On our seam-closing machine a PVC strip, 30 x 8 mm, comes forward through a hollow spindle and must leave sideways, square to the axis. Then it runs in a loose loop to a roller a quarter turn round the pipe. Strain in the strip may not pass 3.5%.

Everything here turns together. Datum is the rear face of the rotor plate, on the spindle's axis. The spindle ends 100 mm behind it in a bell 49 mm wide. A drum round the axis, 146 mm across, leaves a slot 44 mm wide that is open to one side and ends 32 mm beyond the axis on the other; from 94 mm back it ends at 32 mm on both. Its closed ends have corners of 10.5 mm radius. On the open side the plate has two M6 threads, 88 mm from the axis and 44 mm either side of the slot's middle. The plate's edge is at 145 mm; outside the drum there is room to 250 mm.

Only the strip's rubbing loads it. Wet; six a year.

The strip needs a curved channel that ends in a wide flare, in one piece and without inner edges. At six a year I print it in PA12.

The bend's inner wall has a radius of 130 mm, so the strain is 4 / 130 = 3.1%. The spindle's bell begins the turn, and the channel's entry, 1 mm from it, is 36 mm wide and 40 mm high.

The flare starts flush with the bend, 76 mm from the axis, and its inner wall carries the same 130 mm arc on to the mouth. The outside follows 3 mm behind. With a flare that opened backward from 36 mm behind the datum, the bend's inner wall would end sharp and 1.2 mm proud there, and the strip would rub over it. Where the arc comes nearest the plate, 148 - 130 = 18 mm from the datum, 15 mm is left behind the 3 mm front wall for the 8 mm strip. The mouth is 23 mm deep.

Outside, the elbow is 42 mm wide with 3 mm walls, which leaves 1 mm each side in the drum's slot and 0.4 mm at its rounded corners. Beyond the drum it widens to a mouth 148 mm across. The mouth leans forward past the plate's edge, so the loop can swing toward the roller. A lip 1.5 mm proud runs round its rim, except at the flat front.

The front is cut flat to lie on the plate. Two ears 8 mm thick reach the M6 threads, with large washers under the screw heads.

CAD program (CadQuery, mm):

```python
"""Joiner horn. Turns the joiner, the PVC strip, from the spindle's bore outward; its mouth leans forward and lets the loop fan toward the roller."""

import cadquery as cq

CLEAR = {5: 5.5, 6: 6.6, 8: 9, 10: 11, 12: 13.5, 16: 17.5}  # ISO 273 medium
PLATE_Y = 50
PLATE_T = 15
DRUM_L = 120
JOINER_BEND = 130  # the tightest bend on the joiner's way: 3% strain in a profile 8 deep
HORN_W, HORN_WALL, HORN_NECK, HORN_BACK_CENTRE, HORN_FRONT_Z = 42, 3, 76, (148, 140), 105  # the elbow
HORN_LIP, HORN_EAR_T, HORN_SCREWS = 1.5, 8, [(-44, 88), (44, 88)]
HORN_ROWS = [((3.25, HORN_NECK), (39, HORN_NECK), HORN_W, 3.2, 3), ((0, 104), (35, 112), 60, 12, 3), ((0, 128), (47, 160), 104, 26, 6), ((0, 148), (72, 205), 152, 43, 8)]  # front, back, width, corner, rim at the back; the bend's arc cuts them off before the back
HUB_Y = PLATE_Y + PLATE_T + DRUM_L
HUB_SPIGOT_H = 4
LOCK_NUT = (80, 14)
SPINDLE_Y = HUB_Y - HUB_SPIGOT_H - LOCK_NUT[1] - 2


def horn_elbow(wall):
    """The side view of the bend, between two arcs, from the spindle's mouth to the neck."""
    length = SPINDLE_Y - 1 - PLATE_Y - PLATE_T
    side = (
        cq.Sketch()
        .push([(HORN_WALL + JOINER_BEND, HORN_FRONT_Z)])
        .circle(JOINER_BEND + wall)
        .reset()
        .push([HORN_BACK_CENTRE])
        .circle(JOINER_BEND - wall, mode="s")
        .reset()
        .push([(length / 2, HORN_NECK - JOINER_BEND / 2)])
        .rect(length, JOINER_BEND, mode="i")
        .reset()
    )
    return cq.Workplane("YZ").placeSketch(side)


def horn_section(front, back, width, corner, rim, inside, lip=0):
    across = cq.Vector(0, *back) - cq.Vector(0, *front)
    wall, rim = HORN_WALL * inside - lip, rim * inside - lip
    depth = across.Length - wall - rim
    plane = cq.Plane(origin=(0, *front), xDir=(1, 0, 0), normal=cq.Vector(1, 0, 0).cross(across))
    section = cq.Workplane(plane).center(0, wall + depth / 2).rect(width - 2 * wall, depth, forConstruction=True)
    outline = section.val()
    return section.newObject([outline.fillet2D(corner - wall, outline.Vertices())]).toPending()


def horn_loft(inside):
    sections = [horn_section(*row, inside=inside).val() for row in HORN_ROWS]
    return cq.Workplane(obj=cq.Solid.makeLoft(sections))


def end_on_arc(body, wall):
    """Cuts the flare off this far behind the bend's inner wall, so that the same arc runs on to the mouth."""
    reach = HORN_ROWS[-1][2]
    return body.cut(
        cq.Workplane("YZ").center(*HORN_BACK_CENTRE).circle(JOINER_BEND - wall).extrude(reach, both=True)
    )


flare = end_on_arc(horn_loft(inside=True), 0)  # the channel beyond the neck

horn = end_on_arc(horn_loft(inside=False), HORN_WALL)
horn = horn.union(horn_section(*HORN_ROWS[-1], inside=False, lip=HORN_LIP).extrude(-HORN_WALL))
horn = end_on_arc(horn, HORN_WALL + HORN_LIP)
horn = horn.union(horn_elbow(HORN_WALL).extrude(HORN_W / 2, both=True))

ears = (
    cq.Workplane("XZ")
    .center(0, HORN_SCREWS[0][1])
    .slot2D(2 * HORN_SCREWS[1][0] + 20, 20)
    .extrude(-HORN_EAR_T)
)
horn = horn.union(ears)
horn = horn.cut(horn_elbow(0).extrude(HORN_W / 2 - HORN_WALL, both=True))
horn = horn.cut(flare)

rotor_plate = cq.Workplane("XZ").rect(800, 800).extrude(200)
horn = horn.cut(rotor_plate)  # flat on the rotor plate

screws = cq.Workplane("XZ").pushPoints(HORN_SCREWS).circle(CLEAR[6] / 2).extrude(-HORN_EAR_T)
horn = horn.cut(screws)

result = horn
```
